Two cranks on one spindle work the two contact decks of a transfer switch, each through a hardened 10 mm pin in a slotted plate. I would like one part for both.

- Spindle: a hexagon, 17 mm across flats.
- Pin: 46 mm from the axis. Seen from the front, it stands 20° clockwise of a hexagon corner for the rear deck and 20° anticlockwise for the front deck.
- The slotted plate is 5 mm thick. From its face you have 17 mm along the spindle.
- In that space a 36 mm wide slide, centred on the axis, stops 25 mm to the left of it while the pin is up to 115° from pointing right.

If a contact welds, the stalled motor's 78 N m moves the slide 28.6 mm a radian, so the pin bears 78 / 0.0286 = 2.7 kN.

Running greased at up to 55 °C. Build 1,200 a year.

The brief wants one part for two mirrored places. The hexagon is broached 20° askew to the arm, so the same crank turned over gives the other hand.

The arm tapers from a 34 mm hub to a 20 mm eye. A larger hub would come too near the slide, whose corner passes the arm at 2 mm.

The thickness of 10 mm comes from the pin's seat. With the crank 1 mm off the slotted plate, 2.7 kN acts 3.5 mm outside the seat and tries to tip the pin. The pressure at the seat's edge is then about 170 MPa. In a 6 mm crank it would be about 340 MPa, roughly where C45 yields.

The pin's hole is reamed to 9.97 mm for a press fit; the hexagon, 17.1 mm across flats, slides onto the spindle. The outline is laser cut from C45 plate, which needs no tooling at this volume. Blackening leaves the fits as they are.

The part in CadQuery (millimetres):

```python
"""Crank."""

import math
import cadquery as cq

HEX_AF = 17
SQUARE = 12
PRESS_FIT = 0.03
SLIP_FIT = 0.1
CRANK_R = 46
CRANK_T = 10
CRANK_HUB_D = 34
CRANK_EYE_D = 20
CRANK_PIN_D = 10
CRANK_LAG = 20


def polar(r, degrees):
    return (r * math.cos(math.radians(degrees)), r * math.sin(math.radians(degrees)))


def hexagon_bore(turn=0):
    """Broached to slide onto the spindle."""
    across_corners = (HEX_AF + SLIP_FIT) / math.cos(math.radians(30))
    return (
        cq.Workplane("XY")
        .transformed(rotate=(0, 0, turn))
        .polygon(6, across_corners)
        .extrude(CRANK_T)
    )


square = False

hub, eye = CRANK_HUB_D / 2, CRANK_EYE_D / 2
lean = math.degrees(math.acos((hub - eye) / CRANK_R))
(x0, y0), (x1, y1) = polar(hub, lean), polar(eye, lean)
arm = (
    cq.Workplane("XY")
    .moveTo(x0, -y0)
    .lineTo(CRANK_R + x1, -y1)
    .threePointArc((CRANK_R + eye, 0), (CRANK_R + x1, y1))
    .lineTo(x0, y0)
    .threePointArc((-hub, 0), (x0, -y0))
    .close()
    .moveTo(CRANK_R, 0)
    .circle((CRANK_PIN_D - PRESS_FIT) / 2)  # reamed under size
    .extrude(CRANK_T)
)
if square:
    arm = arm.cut(cq.Workplane("XY").rect(SQUARE, SQUARE).extrude(CRANK_T))
else:
    arm = arm.cut(hexagon_bore(CRANK_LAG))

result = arm
```
